- Shelf inside a small robot, above its motors, for cells and electronics.
- Datum: middle of the box's front face; x to the side, y to the rear.
- Side walls: inner faces x = ±35.5, outer ±38.5, slots 12.2 × 3.3 centred on y = 30 and 46. Rear wall: y = 116 to 119, such slots at x = ±14. The front wall ends at y = 3 and comes off.
- M3 screws: control board (±29, 24) and (±29, 52); battery holder (0, 76.5) and (0, 96.5); upright sensor plate (±14, 16.1).
- That plate, y = 14.6 to 17.6, has a tab 12 wide. A cable plug, 10.2 wide, hangs ahead of it from y = 11.1, down into the shelf's thickness.
- Leads with plugs up to 14.8 × 8 pass up at the front corners. Switch wires pass beside the holder near y = 102, laid in before the walls close.
- A thumb pressing in cells: 20 N at y = 86.5.
- 500 a year.

The walls already have slots, so the deck hangs in them on six tabs, 12 mm wide, and needs no screws of its own. It is laser-cut from 3 mm plywood, which enters slots of 3.3.

The thumb's 20 N falls between the side tabs, which end at y = 52, and the rear wall. The moment is 20 × 34.5 × 29.5 / 64 = 318 N mm on a section of 70.8 × 3² / 6 = 106 mm³, so 3 MPa. No rib is needed.

The wires shape the rest. Both front corners are cut away back to y = 18, which leaves openings of 11 × 15 mm to the front wall, and the largest plug passes. The switch wires get notches in the edge, 4 × 10 mm, not holes, so they can be laid in from the side.

A notch 12.2 mm wide in the front edge takes the sensor plate's tab and, ahead of it, the hanging plug. The deck is symmetrical left to right, so it can't be fitted the wrong way up.

The model, in CadQuery:

```python
"""Deck, with its underside at z = 0. The origin is at the middle of the box's length, 59.5 behind the front face."""

import cadquery as cq

SHEET = 3
BOX_W = 77  # the face is square
BOX_L = 119
FINGER_PLAY = 0.2
MID_Y = BOX_L / 2
WALL_X = BOX_W / 2 - SHEET
M3_HOLE = 3.2
DECK_FRONT = 11
TAB = 12
SIDE_TAB_YS = (30, 46)
TAB_PITCH = 28  # of the rear tabs, and of the sensor plate's screws
LEAD_WAY = (11, 15)  # open at both front corners; every plug passes
SWITCH_WAY = (4, 10)  # a notch in the edge, for the switch's wires
SWITCH_WAY_Y = 102
HOLDER = (62, 58, 15)
HOLDER_Y = BOX_L - SHEET - 0.5 - HOLDER[1] / 2
HOLDER_HOLE_PITCH = 20
PCB = 1.6
MAIN_Y = 38
MAIN_HOLE_PITCH = (58, 28)
RANGER_Y = 7  # front of the sensor's circuit board, which spacers hold ahead of the upright plate
RANGER_SPACER = (4, 2, 6)  # across, bore, long
BACKING_Y = RANGER_Y + PCB + RANGER_SPACER[2]  # its front
STANDING = (True, False, False)


def row(count, pitch):
    """Places of a centred row."""
    return [(k - (count - 1) / 2) * pitch for k in range(count)]


BOARD_POSTS = [(x, MAIN_Y + y) for y in row(2, MAIN_HOLE_PITCH[1]) for x in row(2, MAIN_HOLE_PITCH[0])]
HOLDER_SCREWS = [(0, HOLDER_Y + y) for y in row(2, HOLDER_HOLE_PITCH)]
BACKING_SCREWS = [(x, BACKING_Y + SHEET / 2) for x in row(2, TAB_PITCH)]

width, rear = 2 * WALL_X - FINGER_PLAY, MID_Y - SHEET - FINGER_PLAY / 2

lead_ways = (
    cq.Workplane("XY")
    .pushPoints([(x, SHEET - MID_Y) for x in row(2, 2 * WALL_X)])
    .rect(2 * LEAD_WAY[0], 2 * LEAD_WAY[1])
    .extrude(SHEET)
    .edges("|Z")
    .fillet(1.5)
)
switch_ways = (
    cq.Workplane("XY")
    .pushPoints([(x, SWITCH_WAY_Y - MID_Y) for x in row(2, 2 * WALL_X)])
    .rect(2 * SWITCH_WAY[0], SWITCH_WAY[1])
    .extrude(SHEET)
    .edges("|Z")
    .fillet(1.5)
)
# a notch for the sensor plate's tab and, in front of it, the hanging plug
notch = (
    cq.Workplane("XY")
    .box(TAB + FINGER_PLAY, BACKING_Y + SHEET + FINGER_PLAY / 2 - DECK_FRONT, SHEET, centered=STANDING)
    .translate((0, DECK_FRONT - MID_Y, 0))
)

deck = (
    cq.Workplane("XY")
    .pushPoints([(0, DECK_FRONT - MID_Y)])
    .box(width, rear + MID_Y - DECK_FRONT, SHEET, centered=STANDING)
    .pushPoints([(0, y - MID_Y) for y in SIDE_TAB_YS])
    .box(BOX_W, TAB, SHEET, centered=(True, True, False))
    .pushPoints([(x, rear) for x in row(2, TAB_PITCH)])
    .box(TAB, MID_Y - rear, SHEET, centered=STANDING)
    .cut(lead_ways)
    .cut(switch_ways)
    .pushPoints([(x, y - MID_Y) for x, y in BOARD_POSTS + HOLDER_SCREWS + BACKING_SCREWS])
    .circle(M3_HOLE / 2)
    .cutBlind(SHEET)
    .cut(notch)
)

result = deck
```
